The cradle seats the pen of a drawing machine and lets the user set its lean. It turns flat against a steel plate on a pivot of 5.9 mm diameter that stands 5 mm out of the plate, and an M4 button-head screw with a 9 mm washer clamps it there by friction. Taking the pivot's axis as datum, with y out from the plate and z along the pen, pens from 7 to 12 mm across lie with their axis at x = -7. A thumb screw presses them toward the plate at z = -9. The hook that holds that screw is fixed by two M3 screws to the cradle's side at x = -14, at y = 4.5 and z = -12.75 and -5.25. A 3 mm half-length grooved pin at z = 12, held in the cradle by its grooved half, runs with its plain end in a slot of the plate to limit the lean. It moves with the pen, so it should be light. Yearly need: 1,500.

A 90 degree V centres any round barrel at x = -7, so one seat serves every pen. The V is 9.4 wide at the front, and a 12 mm barrel touches it 4.2 mm to each side, still on the flanks.

The block is 20 x 32 x 11, milled from 6061 flat bar in two set-ups and anodised. It extends from z = -17 to 15, so the thumb screw at -9 presses over the V.

The clamp screw must not touch the pen. A pocket 9.5 across and 5.6 deep sinks its head and washer. It cuts into one flank of the V, but leaves seats above and below. The floor left is 5.4 thick, 0.4 more than the pivot stands out, so the screw clamps the cradle and not the pivot.

The hook's M3 threads are 4.8 deep with drill points at 6.2 mm, which stops short of the V's bottom. The limit pin is pressed into a 3 mm hole.

The model, in FreeCAD:

```python
"""Pen cradle."""

from math import radians, sin

import FreeCAD as App
import Part
from FreeCAD import Vector

PIN_D = 3
TILT_PIN_R = 12
PIVOT_D = 6
PEN_X = -7
PEN_Y = 13
PEN_D = 9.5
CRADLE_X, CRADLE_Z, CRADLE_T, CRADLE_SEAT, CRADLE_CBORE = (-14, 6), (-17, 15), 11, 5.4, 9.5
VEE_Y = PEN_Y - PEN_D / 2 / sin(radians(45))
HOOK_Z = -9
HOOK_SCREW_Y, HOOK_SCREW_PITCH, HOOK_TAP_DEPTH, HOOK_DRILL_DEPTH = 4.5, 7.5, 4.8, 6.2


def row(count, pitch):
    return [(k - (count - 1) / 2) * pitch for k in range(count)]


HOOK_SCREWS = [(HOOK_SCREW_Y, HOOK_Z + z) for z in row(2, HOOK_SCREW_PITCH)]

vee = CRADLE_T - VEE_Y
points = [
    (CRADLE_X[0], 0),
    (CRADLE_X[1], 0),
    (CRADLE_X[1], CRADLE_T),
    (PEN_X + vee, CRADLE_T),
    (PEN_X, VEE_Y),
    (PEN_X - vee, CRADLE_T),
    (CRADLE_X[0], CRADLE_T),
]
profile = Part.makePolygon([Vector(x, y, CRADLE_Z[0]) for x, y in points + points[:1]])
cradle = Part.Face(profile).extrude(Vector(0, 0, CRADLE_Z[1] - CRADLE_Z[0]))

Y = Vector(0, 1, 0)
holes = [
    # pivot and tilt screw
    Part.makeCylinder(PIVOT_D / 2, CRADLE_T, Vector(0, 0, 0), Y),
    Part.makeCylinder(CRADLE_CBORE / 2, CRADLE_T - CRADLE_SEAT, Vector(0, CRADLE_SEAT, 0), Y),
    # stop pin
    Part.makeCylinder(PIN_D / 2, CRADLE_T, Vector(0, 0, TILT_PIN_R), Y),
]
for y, z in HOOK_SCREWS:
    start = Vector(CRADLE_X[0], y, z)
    holes.append(Part.makeCylinder(3 / 2, HOOK_TAP_DEPTH, start, Vector(1, 0, 0)))  # M3
    holes.append(Part.makeCylinder(2.5 / 2, HOOK_DRILL_DEPTH, start, Vector(1, 0, 0)))

for hole in holes:
    cradle = cradle.cut(hole)

result = cradle.removeSplitter()
Part.show(result)
```
